Oil mist has to reach the cutter of a vertical milling spindle. This part carries it from a mixing head to the cutting edge.

The datum is the centre of the spindle's nose face, with x to the right, y to the back and z up, in mm.

- The mixing head has an internal M8 x 1 thread. Its axis is vertical at x -73, y 20, and the thread runs from z 200 to 210.
- A holder on the same axis has an 8.2 mm hole from z 140 to 162, with an M4 set screw from the front.
- The cutter's tip is at z -29 on the spindle axis. The jet should meet the cutter's last 10 mm.
- Keep clear of the spindle: 123 mm in diameter from z 86 to 200, 118 mm from 54 to 86, 80 mm from 49 to 54, and 26 mm below that.
- Nothing may hang below z 0.
- Supply: air at up to 6 bar, with oil.
- Quantity: one a year.

Head and holder share one vertical axis, and the jet must turn towards the cutter, so a tube with a single bend is enough. Brass C260 bends well cold and withstands the oil.

I take 8 mm tube to suit the thread and the holder's hole. The wall is 1.5 mm. An M8 x 1 thread cuts about 0.6 mm deep and leaves 0.9 mm; 6 bar stresses the plain wall by only 1 MPa. The thread is 12 mm long, for the head's 10 mm.

The tube runs straight down for 140 mm, which takes it past the spindle's widest part with about 10 mm to spare. It then bends by 42° at a 30 mm radius, nearly four diameters, and runs on for 60 mm.

Its end is 48 mm nearer the spindle axis, with its lowest edge 2.7 mm above the nose face. Continued straight, its axis meets the cutter's axis about 26 mm below the nose, 3 to 4 mm above the tip.

The part in build123d (millimetres):

```python
"""Nozzle tube, with z up from the middle of its threaded upper end.

That point stands at x -73, y 20, z 210 from the centre of the spindle's nose face. The tube bends towards +x here;
in place it is turned 15 degrees clockwise, seen from above, so that it points at the cutter.
"""

from build123d import *

NOZZLE_D = 8
NOZZLE_WALL = 1.5
NOZZLE_RUNS = (140, 60)
NOZZLE_BEND = 42
NOZZLE_R = 30

with BuildPart() as tube:
    with BuildLine(Plane.XZ):
        down = Line((0, 0), (0, -NOZZLE_RUNS[0]))
        bend = CenterArc((NOZZLE_R, -NOZZLE_RUNS[0]), NOZZLE_R, 180, NOZZLE_BEND)
        PolarLine(bend @ 1, NOZZLE_RUNS[1], NOZZLE_BEND - 90)
    with BuildSketch():
        Circle(NOZZLE_D / 2)
        Circle(NOZZLE_D / 2 - NOZZLE_WALL, mode=Mode.SUBTRACT)
    sweep()

result = tube.part
```
